We need the panel at the rear of a robot's base, where all cables and hoses from the cabinet plug in. Measure from the base's middle line (x) and its feet (z).

The base has a window from x = −195 to 195 and z = 45 to 163. Round it are ten M6 threads at x = 0, ±108 and ±216, z = 30 and 178. A 2 mm rubber gasket lies between. The machined face reaches ±285 and from z = 3 to 200.

Place these within the window:
- two screened power connectors: cut-out 35 × 65, flange 43 × 93, M4 threads at ±16 and ±41.5 from the middle
- one M25 socket for the screened measuring cable, and two M16 sockets, one for 24 V and one for the screened bus cable
- two 22 mm hose unions
- an M6 earth point for a 6 mm² lug

The connectors' screens must be earthed through the panel. Hoses and plugs are pulled by hand, and the hall is hosed down. 1,200 a year.

The panel is flat and mostly holes, so I laser-cut it from 3 mm DC01 sheet and powder-coat it. No tool is needed, and a socket can move later without cost.

The rim is 460 × 172 mm. It overlaps the window by 35 mm at the sides and 27 above and below, which gives the gasket a full seat with the ten 6.6 mm screw holes inside it.

The power connectors stand upright at x = −135 and −70, which leaves 22 mm between their flanges. The M25 socket comes next at −10, then the M16 sockets at 30 and 65, and the hose unions at 110 and 160. Round holes are 0.4 mm over the thread.

An 8.7 mm hole at (60, 70) takes a clinched M6 nut for the earth lug. Coating would insulate, so that seat and those of the power connectors, the M25 socket and the bus's M16 socket at x = 65 are masked and stay bare.

The model, in CadQuery:

```python
"""Connector plate, lying flat: X is the brief's x, Y is its z, and the outer face lies on Z = 0, with the base on the +Z side."""

import cadquery as cq

CLEAR = {3: 3.4, 4: 4.5, 5: 5.5, 6: 6.6, 8: 9, 10: 11, 12: 13.5, 16: 17.5, 20: 22, 24: 30}


def grid(us, vs):
    return [(u, v) for u in us for v in vs]


CLINCH_HOLE = 8.7
PLATE_RIM = (-230, 230, 18, 190, 8)
PLATE_SCREWS = grid((-216, -108, 0, 108, 216), (30, 178))
SOCKETS = {  # the brief's x and z, thread, what is bought
    "Signal socket": (-10, 80, 25, "M23 bulkhead socket for the measuring cable"),
    "Customer socket": (30, 135, 16, "M12 bulkhead socket, 24 V 4 A"), "Bus socket": (65, 135, 16, "M12 bulkhead socket, D-coded"),
    "Air union": (110, 135, 22, "bulkhead push-in union 12 for compressed air"), "Vacuum union": (160, 135, 22, "bulkhead push-in union 12 for vacuum")}
POWER_SOCKETS = [(-70, 104), (-135, 104)]
POWER_CUTOUT = (35, 65)
POWER_SCREWS = grid((-16, 16), (-41.5, 41.5))
PLATE_EARTH = (60, 70)
SHEET_T = 3


def connector_plate():
    x0, x1, y0, y1, r = PLATE_RIM
    plate = (
        cq.Workplane("XY")
        .box(x1 - x0, y1 - y0, SHEET_T, centered=False)
        .translate((x0, y0, 0))
        .edges("|Z").fillet(r)
        .faces(">Z").workplane(origin=(0, 0, 0))
        .pushPoints(PLATE_SCREWS).hole(CLEAR[6])
        .pushPoints([PLATE_EARTH]).hole(CLINCH_HOLE)
        .pushPoints([(y + u, z + v) for y, z in POWER_SOCKETS for u, v in POWER_SCREWS]).hole(CLEAR[4])
    )
    for y, z, d, _ in SOCKETS.values():
        plate = plate.pushPoints([(y, z)]).hole(d + 0.4)
    cutouts = (
        cq.Workplane("XY")
        .pushPoints(POWER_SOCKETS)
        .rect(*POWER_CUTOUT)
        .extrude(SHEET_T)
        .edges("|Z").fillet(3)
    )
    return plate.cut(cutouts)


result = connector_plate()
```
